Our gearbox needs a small plate on top for a stick-on label, 50 x 50 mm, that shows oil grade and change date. It should be tilted so that someone at the end away from the motor can read it.

The only fixing point is the vent plug: 13.16 mm thread, hexagon 19 mm across flats, screwed down into the flat top of the housing. The plate must be held under that head without another hole in the casting.

Put the label on the motor side of the plug and leave the rest of the top free. The motor flange is in the way there. It rises past the level of the housing's top 43 mm from the plug's axis, and stands 30 mm above it at 64 mm. Up to 76 mm above the top is free.

It carries only the label, indoors and dry. Quantity: 3,000 a year.

One piece of 2 mm DC01 sheet, laser cut, bent three times and painted, does this without a tool of its own.

A 26 mm wide tab lies under the vent plug's head. Its 13.5 mm hole clears the thread, and the bend starts 13 mm from the hole's centre. The hexagon's corners reach 11 mm, so the plug can still be turned with a socket.

From the tab the label plate, 58 x 60 mm, rises at 43°. Laid level, it would end about 70 mm from the plug and run into the motor flange, which is in the way from 43 mm on. At this slope its end stands about 40 mm up, well clear of the flange, and the label faces the reader.

Both sides of the plate are turned up, which stiffens it along its length. One edge is a plain lip, 6 mm beyond its bend; the other is a shaped wing, up to 20 mm beyond its bend.

The free corners of the plate, lip and wing are rounded to 3 mm in the laser cutting. Left sharp, the wing's outer one would be a 67° point, just where a hand changes the label or turns the plug.

CAD program (build123d, mm):

```python
"""Bracket, drawn with the label plate (the web) level: its underside is z = 0 and the tab's bend starts at x = 0.

In place it is tilted, so that the tab lies flat on the housing and the plate rises from it.
"""

from build123d import *

UNC, PIPE = 9.525, 13.157  # 3/8-16 and R1/4
CLEAR = {3: 3.4, 4: 4.5, 6: 6.6, UNC: 10.5, PIPE: 13.5}
BRACKET_T, BRACKET_R, BRACKET_RISE, BRACKET_L, BRACKET_FRONT, BRACKET_BACK = 2, 1.5, 43, 58, 36, 24
BRACKET_HOLE_AT = 13
BRACKET_TAB = [(-13, 0), (13, 0), (13, 26, 10), (-13, 26, 10)]
BRACKET_WEB = [(0, -BRACKET_FRONT, 3), (BRACKET_L, -BRACKET_FRONT), (BRACKET_L, BRACKET_BACK, 3), (0, BRACKET_BACK, 3)]  # the square corner runs on into the lip
BRACKET_WING = [(3, 0), (40, 0), (48, 11, 3), (8, 20, 3), (-2, 16, 3)]
BRACKET_LIP = [(-BRACKET_L, 0), (-3, 0), (-3, 6, 3), (-BRACKET_L, 6, 3)]
DOWN = (Align.CENTER, Align.CENTER, Align.MAX)
CUT = Mode.SUBTRACT


def outline(*corners):
    """A polygon; a third number rounds that corner."""
    with BuildSketch() as flat:
        Polygon(*[c[:2] for c in corners], align=None)
        for x, y, r in (c for c in corners if len(c) == 3):
            fillet(flat.vertices().sort_by_distance((x, y, 0))[0], r)
    return flat.sketch


def drill(places, d, depth):
    with Locations(*places):
        Cylinder(d / 2, depth, align=DOWN, mode=CUT)


def folded(edge, angle):
    """Where a flap of the bracket starts, beyond the bend at an edge of its web."""
    hinge = BRACKET_T + BRACKET_R
    return edge * Pos(0, 0, hinge) * Rot(angle, 0, 0) * Pos(0, 0, -hinge)


BRACKET_FLAPS = [(Rot(0, 0, 90), BRACKET_RISE, BRACKET_TAB), (Pos(0, -BRACKET_FRONT) * Rot(0, 0, 180), 90, BRACKET_LIP),
                 (Pos(0, BRACKET_BACK), 90, BRACKET_WING)]
BRACKET_EYE = folded(*BRACKET_FLAPS[0][:2]) * Pos(0, BRACKET_HOLE_AT)

with BuildPart() as bracket:
    extrude(outline(*BRACKET_WEB), BRACKET_T)
    for edge, angle, flap in BRACKET_FLAPS:
        (x0, _), (x1, _) = flap[:2]
        root = edge * Plane.XZ.location * outline((x0, 0), (x1, 0), (x1, BRACKET_T), (x0, BRACKET_T))
        revolve(root, Axis.X.located(edge * Pos(0, 0, BRACKET_T + BRACKET_R)), angle)
        extrude(folded(edge, angle) * outline(*flap), BRACKET_T)
    drill([BRACKET_EYE * Pos(0, 0, BRACKET_T)], CLEAR[PIPE], BRACKET_T)

result = bracket.part
```
